Forty crossed rollers of 3 mm on a 51 mm circle are laid into a flat reducer's bearing, and this part then closes the inner ring from behind. Its front face is the split plane through the rollers' middle. The front half reaches 2 mm past that plane with a 38.19 mm spigot, 36.4 mm inside, and has six M2 threads on a 42.5 mm circle. A thin flexing gear passes through the middle, at most 36 mm across, and its diaphragm turns relative to this part 5.9 mm behind the split plane, so nothing may touch it. The outer ring's bore is 51.6 mm. One roller presses with up to 111 N, and tilt of 20 N m tries to part the halves. 2,000 a year.

The diaphragm sets the length: the ring ends 5 mm behind the split, 0.9 mm short of it. Screw heads would use up that gap, so they are sunk in 2.1 mm counterbores, each deep enough for a 2 mm M2 head. That leaves 2.9 mm of steel under the heads. Tilt pulls each screw with at most 4 x 20 / (6 x 0.0425) = 314 N, well under its preload.

A 38.2 mm recess, 2.2 mm deep, takes the spigot with 0.2 mm to spare at its end, so the split faces meet first. Behind it the bore is 36.4 mm, flush with the spigot's.

It is turned from 100Cr6 tube and drilled, and its half groove is hardened. Recess, split face and raceway are ground in one holding, so the two halves of the groove line up. The rim is 50.4 mm, 0.6 mm clear of the outer ring.

CAD program (CadQuery, mm):

```python
"""Hat ring cap. The back half of the inner ring
Drawn about Z, +Z to the front. z = 0 is the reducer's front mounting face, so the split plane lies at z = -5.7."""

import math
import cadquery as cq

EDGE = 0.3  # lead-in on bores, spigots and outer edges
BREAK = 0.2  # on small edges
NICK = 0.1  # on the ends of thin walls
M2_CLEARANCE, SINK_D, SINK_DEPTH = 2.4, 4.3, 2.1  # for a sunk M2 cap screw
ROLLER_D = 3
VEE = ROLLER_D / math.sqrt(2) + 0.005
RING_GAP = 0.3  # from the pitch circle to each ring
HAT_SPLINE_CIRCLE = 42.5
HAT_SPIGOT_D = 38.2
HAT_RACE_PITCH_D, HAT_RACE_Z = 51, -5.7
HAT_INNER_BACK = -10.7
HAT_INNER_BORE = 36.4
RING_SPIGOT, RING_SCREWS = 2, 6  # centre and hold the inner ring's cap

bore, seat = HAT_INNER_BORE / 2, HAT_RACE_Z - RING_SPIGOT - BREAK
spigot = HAT_SPIGOT_D / 2
land = HAT_RACE_PITCH_D / 2 - RING_GAP  # the inner ring's rim

cap = (
    cq.Workplane("XZ")
    .polyline([
        (spigot, HAT_RACE_Z - EDGE),
        (spigot + EDGE, HAT_RACE_Z),
        # the raceway, from the split to the rim
        (HAT_RACE_PITCH_D / 2 - VEE, HAT_RACE_Z),
        (land, HAT_RACE_Z - (VEE - RING_GAP)),
        (land, HAT_INNER_BACK + EDGE),
        (land - EDGE, HAT_INNER_BACK),
        (bore + EDGE, HAT_INNER_BACK),
        (bore, HAT_INNER_BACK + EDGE),
        (bore, seat - NICK),
        (bore + NICK, seat),
        (spigot, seat),
    ])
    .close()
    .revolve(360, (0, 0), (0, 1))
)

cap = (
    cap.faces("<Z")
    .workplane(origin=(0, 0, HAT_INNER_BACK))
    .polarArray(HAT_SPLINE_CIRCLE / 2, 0, 360, RING_SCREWS)
    .cboreHole(M2_CLEARANCE, SINK_D, SINK_DEPTH)
)

result = cap
```
